We need the outer pole and pressure shell of a small pneumatic magnetic gripper, 300 a year, whose contact face must fit a 40 mm circle. Measured up from that face, a brass ring holding the centre pole sits in it (Ø25.7 from 1 to 3 mm, Ø26.9 up to 4.85 mm); a steel shoe of Ø24.8 stops at 4.85 to 8.05 mm and must not short to the wall; and a cap closes it at 26 mm, with an M28 x 0.5 thread down to 22.6 mm, a Ø26.96 barrel down to 11 mm, a 29 x 1 O-ring under its Ø35 shoulder and an air groove that may end at any angle. Two M5 banjo bolts with Ø8 washers, 10.5 and 20 mm up on one side, feed chambers parted by a 27 x 1 O-ring on the barrel; the shell sees 0.9 MPa, a 345 N pull and 59 N sideways.

The shell must carry flux as well as pressure, so it is free-cutting steel, turned from bar, with the ports milled. After the ring and centre pole are soldered in, the face is ground flush and the whole nickel plated.

The pole ring runs from Ø35 to Ø29.5, about 246 mm² inside its bevel. The wall above has about 300 mm² where it is thinnest beside the shoe, so it is less saturated than the face. From 3.7 to 7.7 mm the bore widens to Ø29, which leaves 2.1 mm of air beside nearly all of the lowered shoe.

The O-ring groove lies at 14.6 to 15.9 mm, with 1.6 mm of land to each port; the ring sits in the body, so it is never pushed across a port. The thread's run-out groove, Ø28.6, also leads the upper port's air round to the cap's groove. Flat Ø8.5 seats, 17 mm from the centreline, take the washers and leave 3.5 mm of wall for the M5 threads.

The model, in CadQuery:

```python
"""Body. Outer pole and pressure shell, with both air ports."""

import cadquery as cq

FINE_EDGE = 0.2
EDGE = 0.3
M5 = 5
GLAND_DEPTH = 0.75
GLAND_W = 1.3
BODY_D, BODY_H = 35, 26
GROOVE_D, POLE_PROUD = 29.5, 1  # the groove between the poles
MOUTH_D, BODY_BORE, STEP_Z = 25.8, 27, 3
CHAMBER_D, CHAMBER_Z, CHAMBER_H = 29, 3.7, 4  # keeps the wall from shorting the lowered shoe
BODY_GLAND_Z = 14.6  # the ring lies in the body between the ports, and is never pushed across one
THREAD_D, THREAD_L = 28, 3.4  # M28 x 0.5, tightened dry on its shoulder with 15 N m
RUNOUT_D, RUNOUT_W = 28.6, 1.3  # also leads the air of the upper port round the barrel
RUNOUT_Z = BODY_H - THREAD_L - RUNOUT_W
CAP_GLAND_D = 31
RELEASE_PORT_Z, GRIP_PORT_Z = 10.5, 20
PORT_SEAT_R, PORT_SEAT_D = 17, 8.5


def half_section(*corners):
    """The sketch of a turned piece, from (diameter, height) corners."""
    return cq.Workplane("XZ").polyline([(d / 2, z) for d, z in corners]).close()


def disc(diameter, z, height):
    """The tool for a plain groove in the bore."""
    return cq.Workplane("XY", origin=(0, 0, z)).circle(diameter / 2).extrude(height)


def ports(diameter, length):
    """The tools for both air ports, from their seats outward."""
    return (
        cq.Workplane("XZ", origin=(0, -PORT_SEAT_R, 0))
        .pushPoints([(0, RELEASE_PORT_Z), (0, GRIP_PORT_Z)])
        .circle(diameter / 2)
        .extrude(length)
    )


body = half_section(
    (GROOVE_D, 0), (BODY_D, 0), (BODY_D, BODY_H), (BODY_BORE, BODY_H), (BODY_BORE, STEP_Z),
    (MOUTH_D, STEP_Z), (MOUTH_D, POLE_PROUD), (GROOVE_D - 2 * POLE_PROUD, POLE_PROUD),
).revolve(360, (0, 0), (0, 1))
body = body.faces(">Z").workplane().cboreHole(THREAD_D, CAP_GLAND_D, GLAND_DEPTH, THREAD_L)
body = (
    body.cut(disc(RUNOUT_D, RUNOUT_Z, RUNOUT_W))
    .cut(disc(BODY_BORE + 2 * GLAND_DEPTH, BODY_GLAND_Z, GLAND_W))
    .cut(disc(CHAMBER_D, CHAMBER_Z, CHAMBER_H))
)

body = body.faces("<Z").edges(cq.selectors.RadiusNthSelector(-1)).chamfer(EDGE)
body = body.faces(">Z").edges(cq.selectors.RadiusNthSelector(-1)).chamfer(FINE_EDGE)
body = body.edges(cq.selectors.RadiusNthSelector(0)).edges(">Z").chamfer(FINE_EDGE)

body = body.cut(ports(PORT_SEAT_D, BODY_D / 2)).cut(ports(M5, -PORT_SEAT_R))

result = body
```
